A height radar of 45 g hangs under one leg clamp of a drone. There is no spare hole, so your part takes the place of one clamp screw, and must pull the clamp together as firmly as that M4 screw did.

Take the clamp's underside as z = 0. Its hole is 4.5 mm wide and its centre lies 4 mm from the clamp's end. The M4 thread above it begins at z = 15. The neighbouring screw is 24 mm away.

The radar has an upright M4 stud, 8 mm long, on its top face. All of the radar must hang below a metal rack beside it, whose underside is at z = -37.5. At 2 g it pulls with about 1 N. It's wet there, and the rotors shake it. 200 a year.

The radar weighs next to nothing; the clamp's bolt force is the real load. The stem therefore works as a long screw head. A stud joins it to the thread in the clamp, and its upper end bears on the underside round the 4.5 mm hole. This stud and the radar's both go in with thread lock, so that the rotors don't shake them loose.

I use 6061 hexagon bar, 7 mm over the flats. A spanner tightens it anywhere along its length, and its corners, 8.1 mm across, pass the clamp's end by 0.04 mm at most.

It is 46.5 mm long, so the radar's top comes 9 mm below the rack. Each end has an M4 thread 11 mm deep in a 15 mm drilling. That takes the radar's 8 mm stud with room to spare and leaves 16.5 mm solid between the two. On the lathe the bar is cut to length, drilled, tapped and chamfered by 0.4 mm.

The model, in build123d:

```python
"""Radar stem. Hexagon bar: it stands in for the head of one screw of the leg clamp, and takes a spanner.
Here z = 0 is its lower end, on the radar; the clamp's underside lies at z = STEM_L."""

from build123d import *

TAP_DRILL = {2.5: 2.05, 3: 2.5, 4: 3.3, 6: 5.0}
HOOP_Z = 355
CAP_H = 14.5
RADAR_TOP = 294
STEM_FLATS = 7
STEM_D = 8.1
BASED = (Align.CENTER, Align.CENTER, Align.MIN)
POST_THREAD, POST_DRILL = 11, 15


def tapped_post(d, length):
    """A round post with an M4 thread in each end."""
    with BuildPart() as post:
        Cylinder(d / 2, length, align=BASED)
        chamfer(post.edges().filter_by(GeomType.CIRCLE), 0.4)
        for end in (Location(), Location((0, 0, length), (180, 0, 0))):
            with Locations(end):
                Cylinder(4 / 2, POST_THREAD, align=BASED, mode=Mode.SUBTRACT)
                Cylinder(TAP_DRILL[4] / 2, POST_DRILL, align=BASED, mode=Mode.SUBTRACT)
    return post.part


STEM_L = HOOP_Z - CAP_H - RADAR_TOP

with BuildPart() as stem:
    with BuildSketch():
        RegularPolygon(STEM_FLATS / 2, 6, major_radius=False)
    extrude(amount=STEM_L)
    add(tapped_post(STEM_D, STEM_L), mode=Mode.INTERSECT)

result = stem.part
```
